A parasol's boom is an oval tube that needs a hinge eye at each end, and one part should serve both, so 1,200 a year.

From the centre of the 14 mm hinge pin: the tube starts at 42 mm. It is 65 high x 40 wide outside, with a barrel-shaped bore 48 x 32 (flank radius 86, corners 7). The eye sits in a fork 41 mm wide, with a wall 34 mm behind the pin, and swings through 65 degrees. It runs on two flanged bushes: 16 mm seat, 22 x 1 flange, 11 long behind it. A sheave, 40 mm in diameter and 14 wide, turns on the same pin between them. From it, 3 mm ropes run into the tube 18.5 mm above or below the pin's level. At the outer end one rope also finishes here, in a knot on a 10 mm washer.

The pin sees up to 5.4 kN, of which 4.5 kN pulls the end out of the tube. Outdoors, in plain sight.

I mill it from 6061-T6 bar in three set-ups and powder coat it. The outside continues the boom's oval up to a round nose, which clears the wall behind by 1.5 mm.

Flats bring the eye down to 38.4 mm. With two 1 mm flanges that makes 40.4 in the 41 mm fork. A 14.6 mm slot takes the sheave and leaves two cheeks of 11.9 mm, enough for the full length of each bush. The slot's floor is 22 mm from the pin, 2 clear of the sheave.

A 45 mm plug enters the tube with 0.3 mm of play a side. A 6 mm cross pin holds it; in double shear, 4.5 kN gives about 80 MPa.

Rope holes of 8 mm run right through, 18.5 above and below the pin. Each starts in a 12 mm seat, 8 deep, for the washer and knot. With a seat at both holes, the part fits either way up.

The model, in CadQuery:

```python
"""Boom end."""

import math

import cadquery as cq

BOOM = (65, 40, 90, 11)
BOOM_BORE = (48, 32, 86, 7)
PLAY = 0.3  # a side, between a profile and what slides on or into it
FORK = 60
TONGUE = 38.4
PIVOT_BUSH = (14.05, 16, 22, 1, 12)  # bore, seat, flange, its thickness, length with the flange
BORE = PIVOT_BUSH[1]
SHEAVE_SLOT = 14.6
ROPE_R = 18.5
BOOM_REACH = 42
PLUG = 45
PLUG_PIN = 30
BUSH_SEAT = 14
FORK_FLOOR = 22
KNOT_SEAT, KNOT_FLOOR = 12, 30  # takes the runner rope's washer and knot in the boom's end


def barrel(section, x0, x1, inset=0):
    """A bar of barrel profile along x from x0 to x1, its depth along z."""
    depth, width, flank, corner = section
    h = depth / 2 - inset
    crown = width / 2 - inset
    w = math.sqrt((flank - inset) ** 2 - h**2) - (flank - width / 2)
    return (
        cq.Workplane("YZ", origin=(x0, 0, 0))
        .moveTo(w, -h)
        .threePointArc((crown, 0), (w, h))
        .lineTo(-w, h)
        .threePointArc((-crown, 0), (-w, -h))
        .close()
        .extrude(x1 - x0)
        .edges("|X")
        .fillet(corner - inset)
    )


def cross_holes(d, *places):
    """Through holes along y, at (x, z)."""
    return cq.Workplane("XZ").pushPoints(places).circle(d / 2).extrude(100, both=True)


def end_holes(d, x0, x1, *places):
    """Holes along x from x0 to x1, at (y, z)."""
    return (
        cq.Workplane("YZ", origin=(x0, 0, 0))
        .pushPoints(places)
        .circle(d / 2)
        .extrude(x1 - x0)
    )


def knuckle(section, nose, bore, reach, socket):
    """An eye about the origin, with a plug that is pinned into a barrel profile."""
    side = (
        cq.Workplane("XZ")
        .center(100.2, 0)
        .slot2D(200 + 2 * nose + 0.4, 2 * nose + 0.4)
        .extrude(FORK, both=True)
    )
    return (
        barrel(section, -nose, reach)
        .intersect(side)
        .union(barrel(socket, reach, reach + PLUG, PLAY))
        .cut(cross_holes(bore, (0, 0)))
        .cut(cross_holes(6, (reach + PLUG_PIN, 0)))
    )


cheeks = (
    cq.Workplane("XY", origin=(BUSH_SEAT - 30, 0, 0))
    .pushPoints([(0, -(TONGUE + 10) / 2), (0, (TONGUE + 10) / 2)])
    .box(60, 10, 70)
)
sheave_slot = cq.Workplane("XY", origin=(FORK_FLOOR - 30, 0, 0)).box(60, SHEAVE_SLOT, 70)

result = (
    knuckle(BOOM, BOOM[0] / 2, BORE, BOOM_REACH, BOOM_BORE)
    .cut(cheeks)
    .cut(sheave_slot)
    .cut(end_holes(8, 0, BOOM_REACH + PLUG, (0, ROPE_R), (0, -ROPE_R)))
    .cut(end_holes(KNOT_SEAT, FORK_FLOOR, KNOT_FLOOR, (0, ROPE_R), (0, -ROPE_R)))  # at both holes, so that it goes in either way up
)
```
